- A plain bearing for one pinion in a pool cleaner's wheel drive, running in pool water with sand. 180,000 a year.
- Datum: end face of the chassis boss; z outward along the axis, mm.
- Boss bore: 20.0 across near the face, narrowing to 19.5 at the chassis' inner face, which lies at z −23.3 (−23.0 at the brush).
- Journal: acetal, 16.0 across at z +2, narrowing to 15.5 at z −23.7. It is pushed in from outside.
- The pinion's teeth begin at z +2; the gear or brush sleeve on its inner end has its face at z −24.2. The bearing must keep both off the chassis.
- Loads: up to 65 N across the axis at z +6, and 34 N at z −29.
- 150 rpm, both ways.
- It must not turn or creep in the boss.

Both loads hang outside the boss, so the bearing uses the full length between the two gears: 23.95 mm of sleeve plus a 1.75 mm flange. That leaves 0.25 mm at each end. The flange, 24 mm across, takes the pinion's end thrust.

Even if both loads add up, 99 N on 16 × 25 mm is 0.25 MPa on average, at 0.13 m/s. Opposed loads are harder on the ends: they tilt the journal with 1.7 N m about the bearing's middle. Borne along the whole bore, that would give some 1.1 MPa at its outer end; but the play lets the tilted journal touch only near the ends, so a new bearing sees several times that there until it has worn in. HDPE bears this without yielding, but how fast the ends wear in sandy water must be tested. It takes up no water and so keeps its bore. It also makes an unlike pair with the acetal journal.

The bore tapers with the journal and is moulded about 0.27 mm wider all along. Pressing the sleeve into the boss closes it by up to 0.06 mm, which leaves a little over 0.2 mm of play, so that sand washes through. Outside, the sleeve follows the boss's taper and is slightly larger, which holds it by a light press; a chamfer starts it.

Injection moulded, with both tapers serving as draft.

CAD program (build123d, mm):

```python
"""Gear bushing. z = 0 at the end of its boss."""

import math
from build123d import *

COUPLING_X = 150.8
JOURNAL_D = 16
BUSH_D = 20
BUSH_BOSS_X = 175
BUSH_L = BUSH_BOSS_X - COUPLING_X - 0.25


def sketch(points, plane=Plane.XY):
    """A face from corners (u, v), or (u, v, radius) where one is rounded."""
    runs = []
    for a, p, b in zip([points[-1], *points], points, [*points[1:], points[0]]):
        at = Vector(*p[:2])
        u, v = (Vector(*a[:2]) - at).normalized(), (Vector(*b[:2]) - at).normalized()
        if len(p) > 2 and p[2] > 0:
            half = math.acos(u.dot(v)) / 2
            back = p[2] / math.tan(half)
            runs.append([at + u * back, at + (u + v).normalized() * (p[2] / math.sin(half) - p[2]), at + v * back])
        else:
            runs.append([at])
    edges = []
    for run, following in zip(runs, [*runs[1:], runs[0]]):
        edges += [Edge.make_three_point_arc(*run)] if len(run) > 1 else []
        edges += [Edge.make_line(run[-1], following[0])] if (run[-1] - following[0]).length > 1e-6 else []
    face = Face(Wire(edges))
    return plane * (face if face.normal_at().Z > 0 else -face)


BUSH_BORE = [(JOURNAL_D / 2 - 0.13, -BUSH_L), (JOURNAL_D / 2 + 0.13, 1.35)]  # r and z of its ends

end = -BUSH_L
with BuildPart() as bushing:
    revolve(sketch([(JOURNAL_D / 2 + 0.5, 1.75), (12, 1.75), (12, 0), (BUSH_D / 2 + 0.03, 0), (BUSH_D / 2 - 0.2, end + 0.6), (BUSH_D / 2 - 0.7, end), *BUSH_BORE], Plane.XZ), Axis.Z)

result = bushing.part
```
